We need a ring seal for the outer rim of a centrifuge rotor. Spilled sample is flung against this joint at 13,300 rpm (1,393 rad/s) and must stay under the cover.

The seat is a flat ledge in the rotor, from 62.5 to 66.8 mm radius. Taking heights from it, a groove of 66.8 mm radius runs up to 2 mm. Above that stands the rim's inner wall, at 66 mm radius, up to 3.5 mm. The cover's flat underside closes to 4.2 mm.

The cover is pushed on by hand, and its catch is meant for about 75 N, so the seal may press on it at speed but not with much more than 50 N. It is taken out for washing, wiped with 70% ethanol and autoclaved at 121 °C. We build 4,000 rotors a year with one such seal each.

At this radius the load comes from the seal's own weight. The free lip weighs about 1.1 g and is thrown outward with 0.0011 × 0.0645 × 1,393² = 138 N. A tall, free-standing lip could fold over. So the seal has a C-section whose back lies against the rim's wall up to 3.2 mm, and only the last 1.8 mm of height is free.

That short lip leans inward and tapers from about 1.1 to 0.5 mm. It stands 5 mm high under a cover at 4.2 mm, so closing bends it by 0.8 mm. Spinning swings it up against the cover, with an estimated 55 N that is still to be tested. The C opens towards the axis, so liquid thrown into it also presses the lip upward.

The foot reaches 0.8 mm into the groove, which holds the ring when the cover is lifted, yet it can be peeled out. Silicone stands steam and ethanol. The ring is compression moulded and parted at the top of the foot, clear of the lip's edge.

The model, in FreeCAD:

```python
"""Outer seal. C-section whose back lies on the rotor's rim, so that spinning does not fold its lip over"""

import FreeCAD as App
import Part
from FreeCAD import Vector

SEAL_FOOT = 2
SEAL_BACK = 3.2
SEAL_LOCK = 0.8
SEAL_H = 5
OUTER_SEAL_R = 66


def turned(*profile):
    """A solid of revolution about z from (r, z) corners."""
    points = [Vector(x, 0, z) for x, z in profile]
    face = Part.Face(Part.makePolygon(points + points[:1]))
    return face.revolve(Vector(0, 0, 0), Vector(0, 0, 1), 360)


r = OUTER_SEAL_R

result = turned((r - 2, 0), (r + SEAL_LOCK, 0), (r + SEAL_LOCK, SEAL_FOOT), (r, SEAL_FOOT), (r, SEAL_BACK), (r - 2.2, SEAL_H), (r - 3, SEAL_H), (r - 1.2, SEAL_BACK - 0.4), (r - 2, SEAL_FOOT - 0.6))
Part.show(result)
```
